- Job: end stop for a robot's turning base. A swinging finger is caught by this block after a dog on the turret has pushed it aside, either way.
- Datum: the finger's pivot on the mounting face, x toward the turret's axis.
- Pivot: Ø10 pin, pressed into the base, standing 34 high.
- Finger: 25 high, 61 between centres, end radii 13 at the pivot and 11 at the tip.
- At 26 degrees of swing it should touch a Ø16 × 25 polyurethane roll, then come to rest on steel.
- Threads in the base: two M12 at x −6, y ±39.
- Face available: x −22 to 36, 110 wide. The dog sweeps past beyond x 44.
- Force from the dog: 23 kN, about 53 along the finger.
- Oily, wet surroundings; 300 a year.

The 23 kN has to end in solid steel close to where the dog pushes. The block is C45, 54 × 104 × 34, milled from sawn stock in two set-ups.

A channel 26 deep, open below and in front, gives the 25 mm finger 1 mm of height to spare. It flares 30 degrees to each side. The finger meets its roll at 26 degrees, squeezes it, and then, if the roll is bored as below, lies along the channel's wall. That wall reaches about 48 mm along the finger, so it takes some 23 × 53 / 48 = 25 kN and the pivot very little. At the mouth it is still 16 mm thick.

The rolls sit in Ø15.5 pockets, 0.5 tight, so they stay in during assembly. Solid rolls won't do: polyurethane changes its shape but hardly its volume, and the 5030 mm³ of a roll don't go into the 4300 mm³ that its pocket has behind the wall. The finger would stop on the roll, 26 along, and put 23 × (53 − 26) / 26 = 24 kN on the pin. The rolls' designer is therefore asked for a Ø8 bore right through, which brings them down to 3770 mm³. The 8 mm roof over the channel holds the pin's upper end. The pin also locates the block, but can't hold it against the finger. With 40 kN of preload each and a friction of 0.15, the two M12 screws hold 2 × 40 × 0.15 = 12 kN of the wall's 25. The other 13 kN would reach the pin through the roof, 30 mm above the base, and bend it at 13,000 × 30 / 98 = 4000 MPa. On screws and pin alone, the block would therefore shift until the screws bear in their holes.

So two hardened Ø10 × 50 dowels hold the block, at x 25, y ±42, where each has nearly 5 mm of steel or more all round. Their holes are reamed through block and base together with the block screwed down. The dowels stand 16 deep in the base, whose designer is asked for the two holes, 18 deep. As these are blind, the dowels have a thread in the top end to draw them by. Even without friction, neither takes more than about 18 kN, 230 MPa in shear. The screws' heads are sunk 13 mm.

The model, in OpenSCAD:

```openscad
// Stop block. The origin is the middle of its mounting face, z up; the finger's pivot is at x = -8.

$fn = 96;
eps = 0.5;

CLEARANCE = 13.5;  // M12
COUNTERBORE = 20;

STOP_X = -260;
STOP_LENGTH = 54;
STOP_HALF = 52;
STOP_HIGH = 34;
STOP_PIVOT_X = -268;
STOP_PIVOT_D = 10;
STOP_BOLTS = [for (y = [-39, 39]) [-14, y]];
STOP_BOLT_GRIP = STOP_HIGH - 13;
GRIP = 0.5;  // by which rubber and clips are tight on what they hold, on the diameter
FINGER = [[0, 0, 13], [61, 0, 11]];  // x, y, r
FINGER_HIGH = 25;
FINGER_SWING = 26;
ROLL_D = 16;
CHANNEL_HIGH = FINGER_HIGH + 1;
CHANNEL_FLARE = 30;

function polar(r, angle, at = [0, 0]) = at + r * [cos(angle), sin(angle)];

pivot = [STOP_PIVOT_X - STOP_X, 0];
flank = FINGER_SWING - asin((FINGER[0][2] - FINGER[1][2]) / FINGER[1][0]);
STOP_CHANNEL = [pivot, for (side = [-1, 1]) polar(52, side * CHANNEL_FLARE, pivot)];
STOP_CHANNEL_R = FINGER[0][2] + 0.5;
ROLLS = [for (side = [-1, 1])
    polar(FINGER[0][2] + ROLL_D / 2, side * (flank + 90), polar(24, side * flank, pivot))];
STOP_DOWEL_D = 10;
STOP_DOWELS = [for (y = [-42, 42]) [pivot[0] + 25, y]];  // take the finger's push into the base; reamed together with it

module channel() {
    translate([0, 0, -eps])
        linear_extrude(CHANNEL_HIGH + eps) {
            hull()
                for (at = STOP_CHANNEL)
                    translate(at) circle(r = STOP_CHANNEL_R);
            for (at = ROLLS)
                translate(at) circle(d = ROLL_D - GRIP);
        }
}

module through_hole(d) {
    translate([0, 0, -eps])
        cylinder(d = d, h = STOP_HIGH + 2 * eps);
}

// Clearance hole and counterbore.
module bolt_hole() {
    through_hole(CLEARANCE);
    translate([0, 0, STOP_BOLT_GRIP])
        cylinder(d = COUNTERBORE, h = STOP_HIGH - STOP_BOLT_GRIP + eps);
}

difference() {
    translate([-STOP_LENGTH / 2, -STOP_HALF, 0])
        cube([STOP_LENGTH, 2 * STOP_HALF, STOP_HIGH]);
    channel();
    translate(pivot) through_hole(STOP_PIVOT_D);
    for (at = STOP_DOWELS)
        translate(at) through_hole(STOP_DOWEL_D);
    for (at = STOP_BOLTS)
        translate(at) bolt_hole();
}
```
